- Seats a 35 kg petrol engine and a belt-driven alternator on a mower deck, with the belt running underneath.
- Datum: crankshaft axis at the deck's top. X runs back.
- Engine face 40 mm above the deck; four M10 bolts from below at (±90, ±90). The shaft shoulder is 35 mm in diameter.
- Belt and pulleys fill the space up to 30 mm above the deck.
- The alternator's plate lies on the same face, centred at X 232. It slides 18 mm forward and 10 mm back on M6 bolts at (232 ± 55, ±92).
- Under that plate hang a 71 mm pulley and four M8 bolt heads, reaching 46.4 mm from its centre in X and Y.
- A cover, 300 mm wide inside, is screwed on at X 185 and 323, 14 mm above the deck, both sides.
- Belt load 700 N. Strong vibration. 300 a year.

Both pulleys must stay in line, so engine and alternator share one flat face. I bend one channel from 6.35 mm mild steel, 300 mm wide, 40 mm high and 520 mm long, with its flanges standing on the deck. Its underside is 33.6 mm up, so it clears the pulleys by 3.6 mm. The flanges guard the belt at the sides and stiffen the deck once welded.

The shaft gets a 60 mm hole, and the engine's feet get four of 11 mm. Behind them a window of 124 x 100 mm lets pulley and bolt heads hang through and move. It is 48 mm to each side of the alternator's centre plus the 18 and 10 mm of slide, so the heads clear by 1.6 mm at either end.

The M6 holes for alternator and cover are tapped in the plate, which gives six threads. Nuts inside couldn't be reached past the belt.

The model, in CadQuery:

```python
"""Bridge. The origin is on the crankshaft's axis at the engine's face, 40 mm above the deck's top; X runs back, Z up."""

import cadquery as cq

SIDES = (-1, 1)
PL6 = 6.35
DECK_Z = 200
BRIDGE_Z, BRIDGE_HALF, BRIDGE_FRONT, BRIDGE_REAR = 240, 150, -160, 360  # Z above the ground, as in DECK_Z and COVER_SCREW_Z; the rest from the crankshaft
ENGINE_FEET = [(x * 90, y * 90) for x in SIDES for y in SIDES]  # 254 bolt circle
GENERATOR_X = 232
GENERATOR_SLOTS = [(x * 55, y * 92) for x in SIDES for y in SIDES]
BELT_SLACK, BELT_TAKE_UP = 18, 10  # the generator slides that far forward to free the belt, and that far back as it wears
COVER_SCREWS_X = (185, 323)
COVER_SCREW_Z = 214
BEND_R = 8

GENERATOR_SCREWS = [(GENERATOR_X + x, y) for x, y in GENERATOR_SLOTS]

foot = DECK_Z - BRIDGE_Z
length = BRIDGE_REAR - BRIDGE_FRONT


def bent_block(half_width, top, r):
    """A block from the feet up to top, as long as the bridge, with its upper long edges rounded."""
    return (
        cq.Workplane("XY", origin=(BRIDGE_FRONT, 0, foot))
        .box(length, 2 * half_width, top - foot, centered=(False, True, False))
        .edges("|X and >Z")
        .fillet(r)
    )


bridge = bent_block(BRIDGE_HALF, 0, BEND_R + PL6).cut(bent_block(BRIDGE_HALF - PL6, -PL6, BEND_R))

bridge = (
    bridge.faces(">Z")
    .workplane(origin=(0, 0, 0))
    .pushPoints([(0, 0)])
    .hole(60)
    .pushPoints(ENGINE_FEET)
    .hole(11)
    .pushPoints(GENERATOR_SCREWS)
    .hole(6)  # M6
)

generator_opening = (
    cq.Workplane("XY", origin=(GENERATOR_X + (BELT_TAKE_UP - BELT_SLACK) / 2, 0, 0))
    .box(96 + BELT_SLACK + BELT_TAKE_UP, 100, 4 * PL6)
    .edges("|Z")
    .fillet(8)
)
cover_screws = (
    cq.Workplane("XZ")
    .pushPoints([(x, COVER_SCREW_Z - BRIDGE_Z) for x in COVER_SCREWS_X])
    .circle(6 / 2)  # M6
    .extrude(2 * BRIDGE_HALF, both=True)
)

result = bridge.cut(generator_opening).cut(cover_screws)
```
